- Sets how hard the two blades of hair scissors press on each other; the owner adjusts it with a small flat screwdriver.
- Datum: floor of a round recess in the upper handle, 6.1 across and 1.5 deep; heights in mm, up positive.
- On the floor lie three conical spring washers and a nylon washer, 6 across with 3.2 bores. Their top is at 1.2 in normal use.
- Below is a steel bush, tapped M3 x 0.5 from -0.35 to -6.75. It is fast in the other handle, and nothing may stick out of its far end.
- Pull 21 N, at most 23 N.
- The upper handle swings under the head at every snip, and the setting must not creep.
- Hair slides over the head; wet, oil and disinfectant.
- Yearly need: 20,000.

At 20,000 a year a small screw is best cold-headed with a rolled thread, and stainless 304 suits both that and the wet.

The head is 5.7 mm across, 0.2 mm clear of the recess all round, and covers nearly the whole washer. It is a smooth dome, 1.3 mm high, so hair slides off the part that stands out. The slot is 0.8 mm wide and 0.8 mm deep, which leaves 0.5 mm of head under it.

The shank is 6 mm long. From 1.2 mm above the floor it reaches to -4.8, so about 4.5 mm of thread is engaged, about nine turns, and the end stays 1.9 mm inside the bush.

To hold the setting, a 1.2 mm hole is drilled into the side of the thread, 4 mm below the head, for a nylon pellet. It lies well inside the bush, whose thread cuts into the nylon and drags, while the head slips on the nylon washer.

The model, in CadQuery:

```python
"""Tension screw, head up. Z = 0 is the underside of the head, 1.2 mm above the recess floor in normal use."""

import math

import cadquery as cq

SCREW_D = 3
SCREW_L = 6
HEAD_D, HEAD_RIM, HEAD_H = 5.7, 0.3, 1.3
SLOT_W = 0.8
SLOT_DEPTH = 0.8
PELLET_HOLE_D = 1.2
PELLET_L = 1.2
PELLET_Z = -4

# The dome is level at the screw's axis and falls to the rim
dome_h = HEAD_H - HEAD_RIM
dome_r = ((HEAD_D / 2) ** 2 + dome_h**2) / (2 * dome_h)
dome_mid = (HEAD_D / 4, HEAD_H - dome_r + math.sqrt(dome_r**2 - (HEAD_D / 4) ** 2))

screw = (
    cq.Workplane("XZ")
    .moveTo(0, HEAD_H)
    .threePointArc(dome_mid, (HEAD_D / 2, HEAD_RIM))
    .lineTo(HEAD_D / 2, 0)
    .lineTo(SCREW_D / 2, 0)
    .lineTo(SCREW_D / 2, -SCREW_L)
    .lineTo(0, -SCREW_L)
    .close()
    .revolve(360, (0, 0, 0), (0, 1, 0))
)

slot = cq.Workplane("XY", origin=(0, 0, HEAD_H)).box(HEAD_D + 1, SLOT_W, 2 * SLOT_DEPTH)

pellet_hole = (
    cq.Workplane("YZ", origin=(SCREW_D / 2, 0, PELLET_Z))
    .circle(PELLET_HOLE_D / 2)
    .extrude(-PELLET_L)
)

result = screw.cut(slot).cut(pellet_hole)
```
